In a twin-screw lift, each ball nut pushes up a tube. The lifted plate tilts by up to 4 mrad, and that tilt must not bend the screw. Design the piece between nut and tube; we need 400 a year.

Datum: the nut flange's upper face, on the screw's axis.
- Nut: flange 62 across, cut to 48 between flats that lie at 90 and 270 degrees; 6.6 mm holes on a 51 circle at 0, 45, 135, 180, 225 and 315 degrees. Its 40 mm body rises through your piece.
- Tube: end face 14.5 above the datum, 62 outside, 41 inside, aluminium.
- Two 6 mm shoulder screws pass through at 45 and 225 degrees on the 51 circle.
- Inductive sensors, with 4 mm reach on steel, face the axis from 37 mm away and must see the piece's rim.

Load: 8 kN, straight up.

Tilt in any direction needs two crossed hinges. A ring with one straight land below and another above, at right angles, gives both in 14.5 mm. Each land is 3 wide and 1.5 high, far more room than 4 mrad needs.

The lower land runs at 22.5 degrees to the nut's holes, so it bears on solid flange between two of them and clear of the flats. The upper one meets the tube on about 57 mm², which makes 140 MPa, acceptable for aluminium.

Between the lands the ring bends: 4 kN x 27.75 mm / 2 over 320 mm³ is 173 MPa. C45 carries that, and the sensors need steel anyway. The outside is 70, which leaves them a 2 mm gap. The 41 bore and 6.6 holes let nut and screws shift. The ring is turned, then milled down beside each land, and blackened.

The part in FreeCAD (millimetres):

```python
"""Rocker ring. It rocks on the nut's flange about x, and under the nut tube about y. Its x axis lies at 22.5 degrees in the nut's angles."""

import math
import FreeCAD as App
import Part
from FreeCAD import Vector

CLEAR = {3: 3.4, 4: 4.5, 5: 5.5, 6: 6.6, 8: 9, 10: 11, 12: 13.5}


def polar(r, angles, at=(0, 0)):
    return [(at[0] + r * math.cos(math.radians(a)), at[1] + r * math.sin(math.radians(a))) for a in angles]


def both(points):
    """The points, and the same half a turn about the origin."""
    return [*points, *((-x, -y) for x, y in points)]


NUT_D = 40
NUT_CIRCLE = 51
ROCKER_D, ROCKER_H, ROCKER_ANGLE, LAND_W, LAND_H = 70, 14.5, 22.5, 3, 1.5  # each nut lifts through two crossed lands, each of which passes at most 12 N m at 8 kN
NUT_FLOAT = 0.5
NUT_PIN_ANGLE = 45
NUT_PIN_D = 6
NUT_ROOM = NUT_D + 2 * NUT_FLOAT
ROCKER_HOLES = both(polar(NUT_CIRCLE / 2, [NUT_PIN_ANGLE - ROCKER_ANGLE]))


def ring(bore, d, length):
    return Part.makeCylinder(d / 2, length).cut(Part.makeCylinder(bore / 2, length))


side = ROCKER_D + 2
body = Part.makeBox(side, side, ROCKER_H - 2 * LAND_H, Vector(-side / 2, -side / 2, LAND_H))
low_land = Part.makeBox(side, LAND_W, LAND_H, Vector(-side / 2, -LAND_W / 2, 0))
high_land = Part.makeBox(LAND_W, side, ROCKER_H - LAND_H, Vector(-LAND_W / 2, -side / 2, LAND_H))
rocker = body.multiFuse([low_land, high_land]).removeSplitter()
rocker = rocker.common(ring(NUT_ROOM, ROCKER_D, ROCKER_H))
for x, y in ROCKER_HOLES:
    rocker = rocker.cut(Part.makeCylinder(CLEAR[NUT_PIN_D] / 2, ROCKER_H, Vector(x, y, 0)))

result = rocker.removeSplitter()
Part.show(result)
```
